This closes the underside of a mini servo's case and holds what lies behind it. Datum: centre of the seam, z up into the case, x toward the lead.

- Case: 33.2 x 15.2 outside; opening 31.1 x 13.1, with columns of radius 1.7 round the screws.
- Screws: four, 1.6 x 20, at x ±14.85, y ±5.85, heads Ø2.7 x 0.7. Seat the heads at most 1 below the seam and let none protrude.
- Motor: Ø12 at x -8.2, ending at z 0; terminals reach z -0.6.
- Circuit board: x -1.9 to 13.9, 12.7 wide, underside at z 1.9. Press it upward.
- Lead: three Ø1.35 cores side by side under the board. A tug must not reach their solder joints.
- Soft lead grommet: flange 8.0 x 3.8 at x 14.0 to 15.5, centred at z 1.1; neck 5.4 x 2.7, to be squeezed to 2.4 under the case's edge at z 2.3.
- Keep dust out. Free depth below the seam: 3.8.
- 20,000 a year.

One moulding can do the closing, pressing and pinching, so I make it in PA6-GF30. The shell is 32.8 x 14.8 x 1.7 mm, just inside the case's outline, with a 0.9 mm floor that clears the motor's terminals by 0.2 mm.

Corner recesses 0.9 mm deep sink the 0.7 mm heads and leave 0.8 mm of plastic under them. They open to the corners.

Lips 0.8 mm high enter the case with 0.05 mm of play along both sides and the motor end. The side lips stop short of the motor's widest part. Four posts, 1.2 mm square, end 0.2 mm short of the board's underside. Each carries a cone 0.6 mm wide and 0.4 mm high, whose point stands 0.2 mm past the underside and is crushed as the screws close the case. Plain posts that only touched the board would leave it loose if it were 0.08 mm thin, within the usual 10% of 0.8 mm. The cones still press such a board by 0.12 mm; one as much too thick crushes them by 0.28 mm and stays clear of the posts.

For the lead, a rib across the cover leaves 1.1 mm under the board for 1.35 mm cores, so each is pinched by 0.25 mm. Its top edges are rounded to spare the insulation. Behind the wall a pocket takes the grommet's flange, and the rim is cut down 0.1 mm to squeeze the neck to 2.4 mm.

The part in build123d (millimetres):

```python
"""Bottom cover. z = 0 is its underside, so the brief's datum, the seam, lies at z = 1.7; x and y are as in the brief."""

import math
from collections import namedtuple
from functools import cache
from build123d import *

LENGTH = 32.9
DRAFT = 0.5
COVER_SEAM, DECK = 1.7, 16.5  # the two seams; the gear deck is level with the upper one
BAND_T = 0.1
COVER_LENGTH, COVER_WIDTH, COVER_CORNER_R, COVER_DRAFT = 32.8, 14.8, 1.0, 3
SCREW_X, SCREW_Y = 14.85, 5.85
RECESS_D, RECESS_DEPTH, RECESS_MOUTH = 3.0, 0.9, 0.95
LOW_ROOM_LENGTH, LOW_ROOM_WIDTH = 31.1, 13.1
COLUMN_R = 1.7  # round each case screw
SCREW_HOLE = 1.7
WALL = 0.9
LIP_T, LIP_H, LIP_PLAY = 0.8, 0.8, 0.05  # on the cover
GAP = 0.15  # between pieces that pass each other
Gear = namedtuple("Gear", "teeth module shift stub backlash")
SHIFT = 0.4
STUB = 0.2
MOTOR_PINION, WHEEL_1 = Gear(9, 0.2, SHIFT, STUB, 0.04), Gear(57, 0.2, -SHIFT, 0, 0)  # the gears in the case, here and below, set the motor's place
PINION_3, OUTPUT_WHEEL = Gear(13, 0.4, SHIFT, 0, 0.018), Gear(31, 0.4, -SHIFT, 0, 0.012)
OUTPUT_X = 7.2
CENTRE_X = OUTPUT_X - PINION_3.module * (PINION_3.teeth + OUTPUT_WHEEL.teeth) / 2
MOTOR_X = CENTRE_X - WHEEL_1.module * (MOTOR_PINION.teeth + WHEEL_1.teeth) / 2
END_PLAY = 0.05
MOTOR_D = 12.0
BOARD_Z = 3.6
POST_X, POST_Y, POST_SIDE = (-1.2, 12.0), 5.75, 1.2
CRUSH_D, CRUSH_H, CRUSH = 0.6, 0.4, 0.2  # the cones on the posts; the board crushes their points by so much
LEAD_Z, CORE_D = 2.8, 1.35
RELIEF_X = LENGTH / 2 + (DECK - COVER_SEAM) * math.tan(math.radians(DRAFT)) + BAND_T
RELIEF_NECK, RELIEF_FLANGE, RELIEF_FLANGE_T, RELIEF_FLANGE_R = (5.4, 2.4), (8.0, 3.8), 1.5, 1.2  # the flange lies behind the wall all round
RELIEF_NECK_LENGTH = RELIEF_X - LOW_ROOM_LENGTH / 2 + END_PLAY
PINCH_X, PINCH = 12.9, 0.25  # a rib of the cover presses the cores against the board by so much, and keeps a tug off the pads
ON_BASE = (Align.CENTER, Align.CENTER, Align.MIN)


def tan(degrees):
    return math.tan(math.radians(degrees))


def tapered(outline, wide, narrow, angle=DRAFT):
    """A drafted prism that has the outline at the height `wide` and leans in toward the height `narrow`."""
    neutral = Plane((0, 0, wide), z_dir=(0, 0, narrow - wide))
    with BuildPart() as prism:
        extrude(outline.moved(Location((0, 0, wide))), amount=abs(narrow - wide), dir=neutral.z_dir)
        draft(prism.faces().filter_by(Axis.Z, reverse=True), neutral, angle)
    return prism.part


def post(d, wide, narrow, angle=DRAFT):
    """A drafted round boss or hole on the z axis, d across at the height `wide`."""
    small = d / 2 - abs(narrow - wide) * tan(angle)
    radii = (d / 2, small) if narrow > wide else (small, d / 2)
    return Solid.make_cone(*radii, abs(narrow - wide), Plane.XY.offset(min(wide, narrow)))


def rounded(length, width, radius, x=0.0, y=0.0):
    with BuildSketch() as outline:
        with Locations((x, y)):
            RectangleRounded(length, width, radius)
    return outline.sketch


def room_plan(length, width, inset=0.0):
    """The inside of a case part, with a column left round each corner screw."""
    column = COLUMN_R + inset
    with BuildSketch() as plan:
        Rectangle(length - 2 * inset, width - 2 * inset)
        with GridLocations(2 * (SCREW_X + 2), 2 * (SCREW_Y + 2), 2, 2):
            RectangleRounded(2 * (column + 2), 2 * (column + 2), column - 0.3, mode=Mode.SUBTRACT)
    return plan.sketch


def screw_places():
    return GridLocations(2 * SCREW_X, 2 * SCREW_Y, 2, 2)


def lead_notch():
    """The seat of the strain relief's neck, shared by the middle case and the cover."""
    width, height = RELIEF_NECK
    with BuildPart() as notch:
        with BuildSketch(Plane.YZ.offset(SCREW_X)):
            with Locations((0, LEAD_Z)):
                RectangleRounded(width, height, 0.5)
        extrude(amount=RELIEF_X - SCREW_X + 1)
    return notch.part


@cache
def make_bottom_cover():
    inside = LIP_PLAY + LIP_T
    with BuildSketch() as recess:
        Circle(RECESS_D / 2)
        with Locations((-RECESS_MOUTH, -RECESS_MOUTH)):
            Rectangle(RECESS_D + 1, RECESS_D + 1, align=Align.MIN)
    lip_x0, lip_x1 = MOTOR_X + MOTOR_D / 4, SCREW_X - COLUMN_R - LIP_PLAY  # the side lips stop short of the motor
    with BuildPart() as cover:
        add(tapered(rounded(COVER_LENGTH, COVER_WIDTH, COVER_CORNER_R), COVER_SEAM, 0, COVER_DRAFT))
        for turn, (sx, sy) in enumerate(((1, 1), (-1, 1), (-1, -1), (1, -1))):
            with Locations(Location((sx * SCREW_X, sy * SCREW_Y), 90 * turn)):
                add(tapered(recess.sketch, 0, RECESS_DEPTH, 2), mode=Mode.SUBTRACT)
        fillet(cover.edges().group_by(Axis.Z)[0], 0.2)
        add(tapered(room_plan(LOW_ROOM_LENGTH, LOW_ROOM_WIDTH, inside), COVER_SEAM, WALL, 3), mode=Mode.SUBTRACT)
        with Locations((MOTOR_X, 0)):
            add(post(MOTOR_D + 2 * GAP, COVER_SEAM, WALL, 3), mode=Mode.SUBTRACT)
        with GridLocations(0, LOW_ROOM_WIDTH - inside - LIP_PLAY, 1, 2):
            add(tapered(rounded(lip_x1 - lip_x0, LIP_T, 0.2, (lip_x0 + lip_x1) / 2), COVER_SEAM, COVER_SEAM + LIP_H, 3))
        add(tapered(rounded(LIP_T, 2 * (SCREW_Y - COLUMN_R - LIP_PLAY), 0.2, (inside + LIP_PLAY - LOW_ROOM_LENGTH) / 2), COVER_SEAM, COVER_SEAM + LIP_H, 3))
        # Posts with crushable points press the board against its ledge
        post_top = BOARD_Z + CRUSH - CRUSH_H
        for x in POST_X:
            with GridLocations(0, 2 * POST_Y, 1, 2):
                add(tapered(rounded(POST_SIDE, POST_SIDE, 0.2, x), WALL, post_top, 1))
            with Locations((x, 0, post_top)), GridLocations(0, 2 * POST_Y, 1, 2):
                Cone(CRUSH_D / 2, 0, CRUSH_H, align=ON_BASE)
        # The lead's anchorage: a seat for the relief's neck, a pocket for its flange, and the rib that pinches the cores
        add(lead_notch(), mode=Mode.SUBTRACT)
        with BuildSketch(Plane.YZ.offset(RELIEF_X - RELIEF_NECK_LENGTH)):
            with Locations((0, LEAD_Z)):
                RectangleRounded(*RELIEF_FLANGE, RELIEF_FLANGE_R)
        extrude(amount=-RELIEF_FLANGE_T - GAP, mode=Mode.SUBTRACT)
        add(tapered(rounded(WALL, RELIEF_FLANGE[0], 0.35, PINCH_X), WALL, BOARD_Z - CORE_D + PINCH, 2))
        fillet(cover.faces().filter_by(Plane.XY).sort_by_distance((PINCH_X, 0, BOARD_Z))[0].edges(), 0.2)
        with screw_places():
            Cylinder(SCREW_HOLE / 2 + 0.05, COVER_SEAM, align=ON_BASE, mode=Mode.SUBTRACT)
    return cover.part


result = make_bottom_cover()
```
